This removable pin joins a turnbuckle's fork to an anchor lug by the sea, and the lug pivots on it. Measured from the middle of the fork, the 20 mm lug with its 16 mm hole reaches 10 mm each way, and the fork's 15 mm holes bear from 11.25 to 22.75 mm, with outer faces at 23.5 mm; a bought 1/2-13 UNC lock nut, galvanized and tapped oversize for the zinc on the pin's thread, 12.3 mm high with a 90 degree countersink 13.7 mm wide, keeps the pin in but must never draw the fork together. The pull across it is 15.6 kN, with no break below 70 kN, riggers undo it with 7/8 in spanners, and 20,000 are needed a year.

Bending decides this bolt. Each half of the pull acts 12 mm from its reaction in the fork, so at 70 kN a 14 mm shank sees 35 kN × 12 mm / 457 mm³ = 919 MPa when fully plastic. That calls for 42CrMo4 at class 10.9, about 1,040 MPa, and the thin margin needs a pull test.

The plain shank runs 48.5 mm under the head, past both ears, so no thread bears load. There it steps down by a 45 degree cone to the 1/2 in thread. The nut's countersink stops on that cone, which leaves about 1.5 mm of end play. A relief 2 mm long lets the nut run right up, and at 63.5 mm under the head the tip stands 2.5 mm out of the nut.

It is cold headed from wire, with a hexagon for the 7/8 in spanner and a rolled thread, then tempered and hot-dip galvanized. At 34 HRC, pickling before the zinc should not embrittle it.

The part in CadQuery (millimetres):

```python
"""Jaw bolt. z = 0 is the underside of the head, about 24.3 mm from the middle of the fork; the shank runs along -Z."""

import cadquery as cq
from math import cos, radians, tan

inch = 25.4
bolt_thread_d, bolt_pitch = inch / 2, inch / 13
bolt_blank_d = bolt_thread_d - 0.65 * bolt_pitch
bolt_d, bolt_len, plain_len, bolt_root_r = 14, 2.5 * inch, 48.5, 0.4
relief_d, relief_len = 10.6, 2  # rolled by a rib on the thread dies, so that the nut runs up to the shoulder
relief_z = -plain_len - (bolt_d - bolt_blank_d) / 2
bolt_tip_d, bolt_chamfer = 10, 1.2
hex_af, hex_face_d, hex_chamfer, bolt_head_h = 7 / 8 * inch, 21.5, 30, 8


def chamfered_hexagon(height):
    """The bolt's head, standing on z = 0."""
    r = hex_face_d / 2
    cone = cq.Workplane(obj=cq.Solid.makeCone(r + height / tan(radians(hex_chamfer)), r, height))
    return (
        cq.Workplane("XY")
        .polygon(6, hex_af / cos(radians(30)))
        .extrude(height)
        .intersect(cone.rotate((0, 0, 0), (0, 0, 1), 15))  # keeps the cone's seam off the corners
    )


r, thread_r, thread_end = bolt_d / 2, bolt_thread_d / 2, relief_z - relief_len
plain = (
    cq.Workplane("XY")
    .circle(r)
    .extrude(relief_z)
    .faces("<Z")
    .chamfer((bolt_d - bolt_blank_d) / 2)
)
relief = cq.Workplane("XY", origin=(0, 0, relief_z)).circle(relief_d / 2).extrude(-relief_len)
thread = (
    cq.Workplane("XY", origin=(0, 0, thread_end))
    .circle(thread_r)
    .extrude(bolt_chamfer - bolt_len - thread_end)
)
tip = cq.Solid.makeCone(bolt_tip_d / 2, thread_r, bolt_chamfer, pnt=cq.Vector(0, 0, -bolt_len))

bolt = (
    chamfered_hexagon(bolt_head_h)
    .union(plain)
    .union(relief)
    .union(thread)
    .union(tip)
    .edges()
    .filter(lambda e: e.geomType() == "CIRCLE" and abs(e.Center().z) < 1e-4)  # under the head
    .fillet(bolt_root_r)
)

result = bolt
```
